A camera pod hangs on the end of a tilting shaft. Design the hub that joins them from inside the pod. Distances run inward from the pod's outer face.

- Pod wall: 3.5 mm of aluminium with a 27 mm hole, and four countersunk holes for M3 screws on a 34 mm circle, driven from outside.
- Shaft: 25 mm across up to a shoulder at 5 mm, then 22 mm up to its end at 17.5 mm. It has a 3 x 3 x 10 key on one side, and an M4 thread on the other at 10.5 mm.
- An O-ring with 1.5 mm cord lies on the shaft at 2.5 mm, in a groove 22.7 mm across. It is to be squeezed by a fifth.
- Torque up to 10 N·m both ways. No play, as the cameras' aim depends on it.
- Rain outside, dry inside. 200 a year.

The hub has to centre, drive and seal, so those faces are turned in one chucking from 6061 bar.

A 26.9 mm spigot fills the hole in the pod's wall. Inside it is a 25.1 mm socket, 5 mm deep, whose floor stops on the shaft's shoulder. Over the 22.7 mm groove this leaves 1.2 mm for a 1.5 mm cord: the fifth that is asked for. The socket is plain, and the keyway begins behind it, so water finds no path along the key. A wider mouth, 25.8 mm, leads the ring in.

The ring seals only the shaft. Round the spigot, the body's face is bedded on the pod's wall in sealant. The four M3 threads run right through the body, so their screws go in with thread lock, which seals them too.

Behind the wall the body is 40 mm across and 14 mm long, enough for four M3 threads on the 34 mm circle and for the shaft's full end. At 10 N·m the key presses with 909 N on about 8.4 mm², 108 MPa, which 6061 bears.

Opposite the keyway, a spot-faced 4.5 mm hole takes an M4 screw into the shaft, which draws the bore against it. At 2 N·m the screw pulls with about 2.5 kN, and with a friction of 0.15 at 11 mm that holds some 4 N·m without play. Beyond that, up to the 10 N·m, the key alone prevents play. So the keyway is cut to 3 P9, and a key is picked that fits it and the shaft's seat without clearance.

The model, in build123d:

```python
"""Pod hub. Its spigot centres it in the pod's wall, inside on z = 0. The floor of its socket stops on the shaft's shoulder."""

from math import cos, radians, sin
from build123d import *

CLEAR = {2: 2.4, 3: 3.4, 4: 4.5, 5: 5.5, 6: 6.6, 8: 9}
LEAD_IN = 0.5
SHAFT_END = 22
POD_KEY = (3, 1.8, 1.4)
SHOULDER_EDGE = 0.3
POD_WALL = 3.5
POD_HUB_D, POD_HUB_L, POD_HUB_PCD, POD_PILOT, POD_SPOT = 40, 14, 34, 27, (8, 1)
POD_SOCKET = (25.1, 5)
POD_MOUTH = (25.8, 1)
DOWN = (Align.CENTER, Align.CENTER, Align.MAX)


def face_at(origin, normal, x_dir=None):
    """The plane through origin that looks along normal."""
    return Plane(origin=origin, x_dir=x_dir or ((0, 1, 0) if abs(normal[0]) == 1 else (1, 0, 0)), z_dir=normal)


def circle_of(pcd, count=4, start=45):
    return [(pcd / 2 * cos(radians(start + 360 * k / count)), pcd / 2 * sin(radians(start + 360 * k / count))) for k in range(count)]


def holes(plane, points, d, depth):
    """Plain holes, or threads at their major diameter, into the face that lies in plane."""
    with Locations(plane), Locations(*points):
        Cylinder(d / 2, depth, align=DOWN, mode=Mode.SUBTRACT)


def turned(points, mode=Mode.ADD):
    """A body of revolution about z, from (diameter, z) points."""
    with BuildSketch(Plane.XZ) as section:
        Polygon(*[(d / 2, z) for d, z in points], align=None)
    revolve(section.sketch, Axis.Z, mode=mode)


def keyway(key, bore, length):
    """A keyway in the +y side of a bore along z."""
    Box(key[0], bore / 2 + key[2], 2 * length, align=(Align.CENTER, Align.MIN, Align.CENTER), mode=Mode.SUBTRACT)


bore, pilot, c, edge, top, floor = SHAFT_END, POD_PILOT - 0.1, LEAD_IN, SHOULDER_EDGE, POD_HUB_L, POD_SOCKET[1] - POD_WALL
with BuildPart() as hub:
    turned([(POD_MOUTH[0], -POD_WALL), (pilot - 2 * edge, -POD_WALL), (pilot, edge - POD_WALL), (pilot, 0), (POD_HUB_D, 0), (POD_HUB_D, top - c),
            (POD_HUB_D - 2 * c, top), (bore + 2 * c, top), (bore, top - c), (bore, floor + edge), (bore + 2 * edge, floor),
            (POD_SOCKET[0], floor), (POD_SOCKET[0], POD_MOUTH[1] - POD_WALL)])
    keyway(POD_KEY, bore, top)
    holes(Plane.XY.offset(top), circle_of(POD_HUB_PCD), 3, top)
    back = face_at((0, -POD_HUB_D / 2, top / 2), (0, -1, 0))
    holes(back, [(0, 0)], *POD_SPOT)
    holes(back, [(0, 0)], CLEAR[4], POD_HUB_D / 2)

result = hub.part
```
